When the robot's fan stops or its dust box is carried away, dirt must not fall back out of the inlet. Design the flap that prevents this.

The inlet is 48 mm wide and 20 mm high, in an upright wall. Take its centre as the datum. The flap hangs on the inner side. Above the inlet, from 10 mm up, there is a flat face 47 mm wide to fix it to, with 18 mm of free height. Side walls stand 27 mm from the centre and spread apart inward, so the flap may swing.

The fan's 1500 Pa must open it by about 60°, and it must fall shut unaided. It meets dust, grit, hair and some damp, and is bent at each start. Quantity: 60,000 a year.

A flap with a separate hinge would clog with hair, so the sheet itself bends. EPDM rubber stays supple and doesn't mind damp. A flat shape like this is simply cut on a steel-rule die.

The sheet is 0.5 mm thick. On the inlet's 960 mm² the fan can press with up to 0.0015 x 960 = 1.4 N, while the hanging part weighs less than a gram, so it opens easily. Its own weight and springiness close it.

It is 52 x 30 mm. That overlaps the inlet by 2 mm at the bottom and at each side, and still leaves 1 mm to the side walls. The top 8 mm lie above the inlet and are glued to the flat face, which puts the bend along the inlet's upper edge. Corners of 2 mm radius keep it from curling or catching.

The part in FreeCAD (millimetres):

```python
"""Inlet flap."""

import FreeCAD as App
import Part
from FreeCAD import Vector

INLET_X, INLET_Z = 24, (32, 52)

length = 2 * INLET_X + 4
width = INLET_Z[1] - INLET_Z[0] + 10
thickness = 0.5

flap = Part.makeBox(length, width, thickness, Vector(-length / 2, 3 - width / 2, 0))
corners = [e for e in flap.Edges if e.BoundBox.ZLength > thickness / 2]
result = flap.makeFillet(2, corners)

Part.show(result)
```
